This is the front end wall of a radio's tuning capacitor. It bears the rotor, carries one set of fixed plates and stands on the chassis. Datum: the rotor's axis and the wall's inner face.

- Rotor shaft: 5.95 mm, running through; its shoulder is 0.2 mm inside the datum face. Side load up to 20 N, slow turning by hand.
- Four spacing pillars, 7 mm in diameter, with M3 threads, butt on the inner face 45 mm each side, 7 and 31 mm below the axis.
- Two 7 mm rods, live to radio signals, pass through 36 mm each side, 19 mm below. They hang on an insulating strip, 84 × 12 × 3 mm, on the outer face, with 3.1 mm holes 18 mm each side.
- M4 screws come up from the deck 38 mm each side, 8 mm inward, where the seat is 42 mm below the axis.
- Moving and fixed plates reach 36 mm below the axis.

The opposite wall must stay parallel. 3,000 a year.

The air gaps depend on this wall staying flat and square, so it is 2 mm steel with a single bend. The wall is 102 mm wide and 54 mm high, and the foot turns inward under the plates, reaching 15 mm past the inner face. The foot's upper side is 40 mm below the axis, so the plates clear it by 4 mm.

The blank is cut from sheet, which needs no die, then folded and zinc-plated. The holes are drilled in the same jig as the opposite wall's, so the two agree.

The bearing is a 6 mm reamed hole straight in the steel. At 20 N the pressure is 20 / (6 × 2) = 1.7 MPa, low enough for slow hand turning without a bush.

The live rods pass through 11 mm holes, which leaves 2 mm of air all round. The strip is riveted through two 3.1 mm holes, and the pillars take M3 screws. The foot is tapped M4, so no loose nuts are needed under the plates.

The model, in CadQuery:

```python
"""Gang front. A flat cheek with a foot, reamed for the shaft."""

import cadquery as cq

SIDES = (-1, 1)
CORNERS = [(1, 1), (-1, 1), (-1, -1), (1, -1)]
BORE = 6
GANG_H = 42
END_W, END_OUT, END_T, END_TOP, FOOT_OUT, MOUNT_X, MOUNT_OUT = 102, 21, 2, 12, 6, 38, 13
TIE_X = 36
TIE_Z = -19
TIE_HOLE = 11
PILLARS = [(i * 45, TIE_Z + k * 12) for i, k in CORNERS]
RIVET_X = 18

END_HOLES = {3.1: PILLARS + [(s * RIVET_X, TIE_Z) for s in SIDES], TIE_HOLE: [(s * TIE_X, TIE_Z) for s in SIDES]}

end = (
    cq.Workplane("YZ")
    .polyline([
        (END_TOP, 0),
        (END_TOP, -END_T),
        (-GANG_H, -END_T),
        (-GANG_H, END_OUT - FOOT_OUT),
        (END_T - GANG_H, END_OUT - FOOT_OUT),
        (END_T - GANG_H, 0),
    ])
    .close()
    .extrude(END_W / 2, both=True)
)

# the bend, at an inside radius of one thickness
end = end.edges(cq.selectors.NearestToPointSelector((0, END_T - GANG_H, 0))).fillet(END_T)
end = end.edges("<Y and <Z").fillet(2 * END_T)

end = end.edges("|Z and >Y").fillet(8)

for d, places in {BORE: [(0, 0)], **END_HOLES}.items():
    end = end.copyWorkplane(cq.Workplane("XY")).pushPoints(places).hole(d, END_T)

end = (
    end.copyWorkplane(cq.Workplane("XZ", origin=(0, -GANG_H, 0)))
    .pushPoints([(s * MOUNT_X, END_OUT - MOUNT_OUT) for s in SIDES])
    .hole(4, END_T)  # M4
)

result = end
```
